This is the outer skin of the front left corner of a laser cutter's cabin. It closes the roof and the side between the cabin and a front that leans back by 10 degrees.

Datum: floor, cabin centreline and door hinge axis, which is 2045 mm up. The skin starts at the door post, 1115 mm left of centre, runs along the roof at 2340 and comes down the side at 1800 to the floor. Its rear edge meets an upright plate 197 mm behind the hinge; that plate reaches 1804 out and 2344 up. The front plate's outer face lies 50 mm ahead of the hinge, square to the slope, and will be cut to the corner you choose and welded to the skin. A roof strip laps the first 18 mm beside the post and folds down over the front, with an inner radius of 3 mm; its inner face passes 6 mm ahead of the front plate.

No light may pass. People lean on it. 200 a year.

One sheet over roof and side avoids a seam at the corner, where light could escape. It is 1.5 mm DC01, laser-cut flat and then bent once to an inner radius of 300 mm. The large radius leaves no sharp corner at the front, but it starts 2040 mm up and does not stiffen the flat side where people lean. There the welds to the front and rear plates hold the sheet. At 1.2 m up these plates are about 400 mm apart, and a push of 500 N midway presses the sheet in by about 3 mm, from which it springs back. The blank is about 2.9 m long.

The front edge follows the slope, so the skin is about 200 mm deep at the roof and 610 mm at the floor. It stands 6 mm proud of the front plate and hides that plate's edge. In the first 19 mm beside the door post it stands only 2 mm proud, which lets the roof strip fold over.

Outside it measures 1801.5 and 2341.5 mm, inside the outline of the rear plate, so the weld there is easy to reach. The lower edge stops 2 mm above the floor. The gap is 610 mm long with nothing behind it, and left open it would let scattered laser light out under the skin, though no light may pass. So it is filled over its whole length, and on past the edge of the rear plate, with black silicone sealant once the cabin stands level, before the laser is first switched on. If the cabin is moved, the gap must be filled again before the laser runs.

The model, in OpenSCAD:

```openscad
// Left pillar skin.

$fn = 360;

CABIN_HALF = 1800;
CABIN_FRONT = 200;
CABIN_H = 2340;
SKIN = 1.5;
LAP_W = 36;
GABLE_T = 3;
HINGE_Z = 2045;
LEAN = 10;
OPENING = 1115;
FACE = 50;
PILLAR_R = 300;

// Points of the quarter bend between roof and side, from angle a to angle b.
function bend(r, a, b) = [
    for (i = [0 : $fn / 4])
        let (angle = a + (b - a) * i / ($fn / 4))
        [CABIN_HALF - PILLAR_R + r * cos(angle), CABIN_H - PILLAR_R + r * sin(angle)]
];

// Extrudes an outline in x and z between two values of y.
module across(ys) {
    translate([0, ys[1], 0])
        rotate([90, 0, 0])
            linear_extrude(ys[1] - ys[0])
                children();
}

// The section of the bent sheet; PILLAR_R is the inner radius.
module folded() {
    polygon(concat(
        [[OPENING, CABIN_H]],
        bend(PILLAR_R, 90, 0),
        [[CABIN_HALF, 2], [CABIN_HALF + SKIN, 2]],  // black sealant fills the gap of 2 to the floor
        bend(PILLAR_R + SKIN, 0, 90),
        [[OPENING, CABIN_H + SKIN]]
    ));
}

// All that lies before the leaning front, from a height over its plane, out to x = width.
module front_cut(width, height) {
    translate([0, 0, HINGE_Z])
        rotate([90 - LEAN, 0, 0])
            translate([0, -CABIN_H, height])
                cube([width, 2 * CABIN_H, 900 - height]);
}

module pillar_skin() {
    difference() {
        across([-500, CABIN_FRONT - GABLE_T]) folded();
        front_cut(2 * CABIN_HALF, FACE + 6);
        front_cut(OPENING + LAP_W / 2 + 1, FACE + 2);  // room for the roof strip's fold
    }
}

mirror([1, 0, 0]) pillar_skin();
```
